An encoder on an underwater machine needs a dry cover that comes off for service. This part is the cover's wall; a separate 8 mm lid closes its far end. Heights are from the base's flange. The base has a spigot of 121.9 mm up to 12 mm, then 119.9 mm up to 28 mm. An O-ring of 3 mm cord lies at 20 mm, in a groove of 115 mm root. Three M5 threads point outward at 6.5 mm, at 30, 150 and 270 degrees. The encoder is 58 mm in diameter and reaches up to 94 mm, on a flange of 108 mm; a spare turn of its lead needs 106 mm of width. Water presses with 2 bar. Four are wanted a year.

A length of 130 mm aluminium tube is nearly the finished part: it is sawn, bored at the mouth and drilled.

The O-ring seals on a 120 mm bore, which squeezes the cord from 3 to 2.5 mm. If the screw holes lay in that bore, their edges would cut the ring each time the can went on. So the first 12 mm are opened to 122 mm, and a short taper leads the ring in. The three 5.5 mm screw holes lie in this wider mouth.

Behind the seal the bore is 118 mm, which leaves a 6 mm wall for welding the lid and 12 mm of width beyond the lead's turn. At 105 mm long, the can clears the encoder by 11 mm.

The 4 mm wall at the mouth lies outside the O-ring, with water on both sides. The thinnest wall that holds the pressure, 5 mm just behind the ring, sees about 0.2 × 65 / 5 = 2.6 MPa. Water pressure pushes the can onto its base, so the screws only keep it in place.

CAD program (OpenSCAD, mm):

```openscad
// Encoder can.

$fn = 192;

CAN_SPIGOT_L = 28;
CAN_SCREW_Z = 6.5;
CAN_RELIEF = 2;  // the mouth is wider than the O-ring, so the screw holes pass it without touching
CAN_RELIEF_L = 12;
CLEAR = 5.5;  // M5
d = 130;
bore = 120;
length = 105;
chamfer = 0.5;
eps = 0.01;

module bores(d, depth) {
    translate([0, 0, -depth]) cylinder(d = d, h = depth + eps);
}

module radial(radius, z, angles) {
    for (a = angles)
        rotate([0, 0, a]) translate([radius, 0, z]) rotate([0, 90, 0]) children();
}

// Section of the turned can, as (radius, z) corners
module half_section() {
    mouth = (bore + CAN_RELIEF) / 2;
    polygon([
        [mouth, chamfer],
        [mouth + chamfer, 0],
        [d / 2, 0],
        [d / 2, length],
        [bore / 2 - 1, length],
        [bore / 2 - 1, CAN_SPIGOT_L + 2],
        [bore / 2, CAN_SPIGOT_L + 2],
        [bore / 2, CAN_RELIEF_L + 3],
        [mouth, CAN_RELIEF_L]
    ]);
}

difference() {
    rotate_extrude() half_section();
    // Screws on the can's outside; the encoder can has three.
    radial(d / 2, CAN_SCREW_Z, [30, 150, 270]) bores(CLEAR, 8);
}
```
